- Cushions heel strike in a prosthetic foot, between two carbon springs.
- Datum: the point on the lower spring's upper face straight below the axis of the upper spring's curve.
- Lower spring: its face falls 1° toward the heel. It is split lengthwise into two leaves, each about 17 mm wide with 5 mm between them, and each leaf needs its own cushion.
- Upper spring: from 6.7 mm behind the datum its underside is a cylinder of 48.2 mm radius, with its axis across the foot, 53.1 mm above the datum. The gap opens toward the heel and closes toward the toes.
- Load: about 1.4 kN on each cushion at every step of a 125 kg wearer, and 2.2 kN once in the proof test.
- Closed in a rubber shell, where sweat and water may get in.
- Two in each foot, so 3,000 a year.

The cushion has to fill a gap that closes toward the toes and opens toward the heel, so it starts just behind the point where the upper spring begins to curve. Its underside is flat and its top is hollowed to the upper spring's 48.2 mm radius, so it bears over its whole length from the first touch.

It sits from 8.7 to 32.7 mm behind the datum, where it grows from about 5.9 to 18.3 mm in height. The thin front stiffens early and the tall back gives more, so the heel gets firmer as it sinks. At 15 mm wide it stays on its own leaf, and the two leaves can still move apart on uneven ground.

On 24 x 15 mm the step load makes about 4 MPa. EPDM stands water and sweat; its hardness has to be settled by walking tests. The side profile is constant, so the piece is simply cut from 15 mm sheet, then glued to the lower spring.

The model, in build123d:

```python
"""Heel wedge, where it stands in the foot: x runs toward the heel, z up from the foot's sole. The brief's datum lies at x = -24.7, z = 18.5.
The sole spring is the lower spring; the main spring, or blade, is the upper one."""

from build123d import *

ANKLE_BACK = 13
BLADE_T = 8
KICK_Z, KICK_R, KICK = 92, 40, 14  # the blade swings back before its great curve
SOLE_T, SOLE_R, SOLE_Z, SOLE_TOE, SOLE_BALL, SOLE_RISE, SOLE_RAMP, SOLE_FALL, SOLE_HEEL = 7, 24, 4.5, -143, -108, 8, 50, 1, 53
BLADE_END = 10
WEDGE_W = 15
WEDGE_X = (-16, 8)


def sole_line():
    """The sole spring's middle line, from the toe: flat, bend, ramp, bend, heel."""
    with BuildLine(Plane.XZ) as line:
        toe_flat = Line((SOLE_TOE - 2, SOLE_Z + SOLE_T / 2), (SOLE_BALL, SOLE_Z + SOLE_T / 2))
        rise = JernArc(toe_flat @ 1, toe_flat % 1, SOLE_R + SOLE_T / 2, SOLE_RISE)
        ramp = Line(rise @ 1, rise @ 1 + rise % 1 * SOLE_RAMP)
        fall = JernArc(ramp @ 1, ramp % 1, SOLE_R + SOLE_T / 2, -SOLE_RISE - SOLE_FALL)
        Line(fall @ 1, fall @ 1 + fall % 1 * (SOLE_HEEL + 2 - (fall @ 1).X))
    return line.wire()


def sole_plane(index):
    edge = sole_line().edges().sort_by(Axis.X)[index]
    start, end = sorted((edge @ 0, edge @ 1), key=lambda p: p.X)
    return Plane(start, x_dir=end - start, z_dir=(end - start).cross(Vector(0, 1, 0)))


def sole_ramp():
    return sole_plane(2)


def sole_heel():
    return sole_plane(4)


def blade_run():
    """The centre and radius of the main spring's great curve, and its tail's length: the tail lies flat on the sole spring's ramp."""
    ramp, outward = sole_ramp(), Vector(1, 0, 0).rotate(Axis.Y, -KICK)
    start = Vector(ANKLE_BACK + BLADE_T / 2 + KICK_R, 0, KICK_Z) - outward * KICK_R
    radius = (ramp.to_local_coords(start).Z - (BLADE_T + SOLE_T) / 2) / (1 + ramp.z_dir.dot(outward))
    centre = start - outward * radius
    return centre, radius, ramp.to_local_coords(centre).X - BLADE_END


heel = sole_heel().offset(SOLE_T / 2)
with BuildPart() as wedge:
    with Locations(heel.location * Pos(WEDGE_X[0] - heel.origin.X, 0, 0)):
        Box(WEDGE_X[1] - WEDGE_X[0], WEDGE_W, 26, align=(Align.MIN, Align.CENTER, Align.MIN))
    centre, reach = blade_run()[0], blade_run()[1] + BLADE_T / 2
    with Locations(Plane(centre, x_dir=sole_ramp().x_dir, z_dir=(0, 1, 0))):
        Cylinder(reach, 2 * WEDGE_W, mode=Mode.SUBTRACT)
        Box(60, 2 * reach, 2 * WEDGE_W, align=(Align.MAX, Align.CENTER, Align.CENTER), mode=Mode.SUBTRACT)

result = wedge.part
```
